A hand lever charges a breaker's spring through a ratchet. Between them swings this piece: a link pulls it, and it carries the pawl that pushes the ratchet round.

Datum: the ratchet's axis, with angles counted counter-clockwise from the pawl's pin.

- It swings 35 degrees on a bronze journal of 29.94 mm, in a gap 6.4 mm wide.
- Pawl pin: 8 mm, at 46 mm radius and 0 degrees; up to 2,200 N, acting 3.75 mm outside this piece's face.
- Post for the pawl's spring: 4 mm, at 52 mm and 37 degrees.
- Link pin: 8 mm, at 57 mm and 60 degrees; up to 1,400 N.
- All three are pressed in and stand out on the same side.
- Greased, -40 to +40 °C, about 70,000 strokes.
- 3,000 a year.

Everything lies in one plane, so a flat plate is the natural form: S355, 6 mm thick, which leaves 0.4 mm of the gap as play. Laser cutting gives the outline without a die.

The outline wraps four discs with straight tangents: 22 mm radius round the bore, 10 at the pawl pin, 8 at the spring post and 9 at the link pin. It has no inside corners to crack, and at least 5 mm of metal stands round every hole.

The pawl pin overhangs, so it presses hardest at the edge of its hole: 2,200 / (8 x 6) x (1 + 6 x 6.75 / 6) = 355 MPa. S355 just bears that, held in by the metal round the hole. Only the journal sees much rubbing, and there bronze is the partner.

A laser edge is too rough for a bearing or a press fit. The 30 mm bore and the pin holes are therefore finished in one set-up, which also keeps their distances true. The zinc coat leaves them bare.

CAD program (CadQuery, mm):

```python
"""Pawl carrier. The origin lies on the ratchet's axis; the pawl's pin lies 15 degrees counter-clockwise from x, and the pins stand out toward +z."""

import math
import cadquery as cq


def polar(radius, angle, centre=(0, 0)):
    return (centre[0] + radius * math.cos(math.radians(angle)), centre[1] + radius * math.sin(math.radians(angle)))


def heading(a, b):
    return math.degrees(math.atan2(b[1] - a[1], b[0] - a[0]))


def swung(point, angle, centre=(0, 0)):
    """A point of a piece, once the piece is turned by angle and its origin set on centre."""
    return polar(math.hypot(*point), heading((0, 0), point) + angle, centre)


ORIGIN = (0, 0)
ARM_T = 6
SLEEVE_D = 30
PAWL_PIN = 8
DRIVE_PIVOT = polar(46, -45)
PAWL_POST = polar(52, -8)
HAND_TOOTH = 60
CARRIER_ARM = polar(57, 75)
SHORT_POST = 4


def web(*discs):
    """Discs (centre, radius), counter-clockwise, and the web between their tangents, as a closed outline."""
    corners = []
    for (a, ra), (b, rb) in zip(discs, discs[1:] + discs[:1]):
        normal = heading(a, b) - math.degrees(math.acos((ra - rb) / math.dist(a, b)))
        corners += [polar(ra, normal, a), polar(rb, normal, b)]
    outline = cq.Workplane("XY").moveTo(*corners[-1])
    for k, (centre, radius) in enumerate(discs):
        start, end = heading(centre, corners[2 * k - 1]), heading(centre, corners[2 * k])
        middle = polar(radius, start + (end - start) % 360 / 2, centre)
        outline = outline.threePointArc(middle, corners[2 * k]).lineTo(*corners[2 * k + 1])
    return outline.close()


pivot, post = swung(DRIVE_PIVOT, HAND_TOOTH), swung(PAWL_POST, HAND_TOOTH)
result = (
    web((ORIGIN, 22), (pivot, 10), (post, 8), (CARRIER_ARM, 9))
    .extrude(ARM_T)
    .faces(">Z")
    .workplane(origin=(0, 0, 0))
    .tag("top")
    .hole(SLEEVE_D)
    .workplaneFromTagged("top")
    .pushPoints([pivot, CARRIER_ARM])
    .hole(PAWL_PIN)
    .workplaneFromTagged("top")
    .pushPoints([post])
    .hole(SHORT_POST)
)
```
